Behind a cassette deck's stop/eject key runs this slider. A first press frees any key that the lock plate holds; the next opens the door. Across is from its middle (left positive), heights from the table, depths from the deck's face (mm).
- Runs on a 4 mm rod at depth 9, height 25.5; full stroke 6.4.
- Key: glued on the front end, which fits the height of its hollow (18.9 to 29.5 at depth 2.5, tapering to depth -3.2) between two ribs 3.1 apart.
- Chassis, depth 27 to 28.2: slot 3.3 wide, heights 22.4 to 28.4, opened left to 4.5 at heights 23.7 to 26.3.
- Lock plate, front at 28.3. A held key shifts it 1.7 right; it must reach 2.5 to let go. Then its tooth's point is at 0.15 to 0.65, depth 33, and its finger starts at 2.9 (4.6 with no key held), both below height 26.
- With a key held, the slider must stop near half stroke.
- Door latch, same depth, above height 26: an edge at -0.5 must go 1.5 left, only in the second half of the stroke.
- Return spring: 5.6 outside, height 17.3, against the chassis.
- 100,000 a year.

I split the 3 mm blade by height. Below 26 mm it deals with the lock plate, above that with the door latch.

The lower half ends in a 30-degree chisel. With a key held, it passes to the left of the tooth's point and wedges the plate to nearly 3 mm of travel, before play, against the 2.5 needed. A shoulder out to 4.1 mm then meets the plate's finger after 3.45 mm and stops the key. With nothing held, the finger stands at 4.6 and the shoulder goes by.

The upper half is thinned to 0.7 mm at its end, and its ramp begins only where that 3.45 mm is used up. Over the rest of the stroke it draws the latch about 2 mm. An end 0.95 mm thick would pass the latch's edge by only 0.05 mm, while the slot lets the slider sit 0.15 mm to the left: it could butt on the latch plate and block the key. At 0.7 mm, 0.1 mm is left with the slider hard left and the latch plate's own 0.05 mm of play taken up. The slider can also lean: 0.2 mm of play in height, over its 3 mm of width, lets its top go 0.3 mm further left. So the last 0.6 mm of the end is bevelled to 0.4 mm. At worst it then nudges the latch 0.2 mm aside, far short of the 1.5 that opens the door.

The chisel's thrust pushes the slider left, just where the chassis is cut away for the shoulder. A keel 1.3 mm high under the blade bears on the slot's wall there. A lug meets the chassis at 6.4 mm.

It is moulded in ABS, in one piece, in a mould of two halves, and greased.

The part in OpenSCAD (millimetres):

```openscad
// Stop slider. With a key held, its chisel meets the lock plate's tooth and frees the key, and the plate stops its shoulder at half stroke.
// With none held, chisel and shoulder pass, and the ramp above them draws the door's latch. Its keel takes the chisel's side thrust.

$fn = 96;
eps = 0.01;

PLAY = 0.1;  // running play
WALL = 2.5;
BOARD_T = 1.6;
STRUT_X = 28.2;
CHASSIS_T = 1.2;
BACK_X = STRUT_X;
CHASSIS_X = round(BACK_X - CHASSIS_T);
ROD_X = 9;
ROD_Z = 25.5;
ROD_D = 4;
KEY_TRAVEL = 6.4;
KEY_HOLLOW = [[WALL, 29.5], [-0.6, 29.4], [-3.2, 22.3], [0.7, 19.4], [WALL, 18.9]];
// half width and height of a key's slider
TAIL = 1.5;
TAIL_Z = [23.8, 28.3];
TAIL_MID = 26;
LUG_X = CHASSIS_X - KEY_TRAVEL;
HEEL_X = 3.9;
SWITCH_Z = 17.3;
SWITCH_OUT = 12.5;
SWITCH_H = 8.2;
SWITCH_TRAVEL = 2.5;
KEY_STAND = 5;
SWITCH_X = BACK_X - KEY_STAND - BOARD_T - SWITCH_OUT;
KEY_BOARD_X = SWITCH_X + SWITCH_OUT;
KEY_SPRING_L = KEY_BOARD_X - SWITCH_H - HEEL_X;
LOCK_X = BACK_X + PLAY;
CHISEL_X = 32.7;  // where the chisel would end if its tip were not cut back by 0.5
CHISEL_SLOPE = tan(30);
STOP_STROKE = 3.45;  // how far the slider goes while a key is held
KEEL_Z = 22.5;  // underside of the keel that guides the stop slider in the chassis

under = TAIL_Z[0];
over = TAIL_Z[1];
thin = 0.7;
land = 0.3;
heel_t = 1.2;
heel_end = CHASSIS_X - KEY_SPRING_L;


module block(x0, x1, y0, y1, z0, z1) {
    translate([x0, y0, z0]) cube([x1 - x0, y1 - y0, z1 - z0]);
}

// Points are (x, z), extruded from y0 to y1
module profile(points, y0, y1) {
    translate([0, y1, 0]) rotate([90, 0, 0]) linear_extrude(y1 - y0) polygon(points);
}

// Sketched in (depth, height)
module blade(end) {
    strap = 21.9;
    points = concat(KEY_HOLLOW, [
        [HEEL_X, KEY_HOLLOW[4][1]], [HEEL_X, strap], [13, strap], [15, under],
        [end, under], [end, over], [13, over], [10, 29.3]
    ]);
    slot_start = ROD_X - KEY_TRAVEL - 0.2;
    slot_end = ROD_X - PLAY + 0.02;
    width = ROD_D + 2 * PLAY;
    rotate([0, -90, 0]) linear_extrude(2 * TAIL, center = true) difference() {
        polygon(points);
        hull() for (x = [slot_start, slot_end]) translate([x, ROD_Z]) circle(d = width);
    }
}

// Takes the return spring, which its stub centres.
module heel(x, top) {
    block(-3, 3, SWITCH_Z - 3, top, x - heel_t, x);
    block(-TAIL, TAIL, SWITCH_Z - TAIL, SWITCH_Z + TAIL, x - eps, x + SWITCH_X + SWITCH_TRAVEL - 0.05 - KEY_TRAVEL - HEEL_X);
}

// The thin end clears the latch's edge with the slider hard left; its bevel leads it past if the slider leans
module ramp() {
    start = LOCK_X - KEY_TRAVEL + 3 * PLAY;
    profile([
        [TAIL + eps, start], [TAIL, start], [thin - TAIL, LOCK_X - STOP_STROKE],
        [thin - TAIL, LOCK_X - 0.9], [thin - TAIL - 0.45, LOCK_X], [TAIL + eps, LOCK_X]
    ], TAIL_MID, over + eps);
}

module chisel() {
    profile([
        [-TAIL, CHASSIS_X], [-TAIL, CHISEL_X - (2 * TAIL - land) / CHISEL_SLOPE],
        [TAIL - 1, CHISEL_X - (1 - land) / CHISEL_SLOPE],
        [TAIL - land, CHISEL_X - 0.5], [TAIL, CHISEL_X - 0.5], [TAIL, CHASSIS_X]
    ], under, TAIL_MID);
}

module slider() {
    difference() {
        blade(LOCK_X - 0.3);
        ramp();
    }
    chisel();
    // shoulder
    block(TAIL - eps, TAIL + 2.6, under, TAIL_MID, LUG_X - 4, LOCK_X - STOP_STROKE);
    // lug, and its foot in the heel
    block(TAIL - eps, 2 * TAIL, under, over, LUG_X - 4, LUG_X);
    block(TAIL - eps, 2 * TAIL, under - eps, under + eps, LUG_X - 4, heel_end);
    // keel, rooted in the heel
    block(-TAIL, TAIL, KEEL_Z, under + eps, heel_end - heel_t, LOCK_X - 0.3);
    heel(heel_end, under);
}

slider();
```
